Requirements for the seal of a boat's foredeck hatch:
- It is bonded to a flat painted frame round an opening of 430 x 450 mm with 20 mm corner radii.
- The lid is a flat plate of 480 x 500 mm, centred on the opening. When dogged down at two points opposite its hinges, it stands 4 mm above the frame.
- Lock nuts hang under the lid, about 11 mm inside the opening's edge, and must stay clear.
- It keeps out seas that break over the deck, in sun and frost, and is squeezed each time the hatch is shut.
- 24 a year.

Only two dogs pull the lid down, so the seal must be soft. Closed-cell EPDM sponge yields easily, does not soak up water and stands sunlight.

The sheet is 6 mm thick and is pressed to 4 mm, a third of its height. That takes up small waves in the lid and the welded frame.

The ring is 10 mm wide and starts at the opening's edge. This clears the nuts and leaves 15 mm of lid outside it as a shield. It is cut in one piece with rounded corners, so there is no joint to leak. At two dozen a year a laser does this without the cost of a cutting die.

The model, in OpenSCAD:

```openscad
// Hatch gasket.

$fn = 96;

HATCH_LID = [480, 500];
HATCH_LAP = 25;
GASKET_W = 10;
GASKET_T = 6;

eps = 0.01;

module rounded(width, height, radius) {
    offset(r = radius)
        square([width - 2 * radius, height - 2 * radius], center = true);
}

module hatch_opening(lid) {
    rounded(lid[0] - 2 * HATCH_LAP, lid[1] - 2 * HATCH_LAP, 20);
}

difference() {
    linear_extrude(GASKET_T)
        offset(delta = GASKET_W)
            hatch_opening(HATCH_LID);
    translate([0, 0, -eps])
        linear_extrude(GASKET_T + 2 * eps)
            hatch_opening(HATCH_LID);
}
```
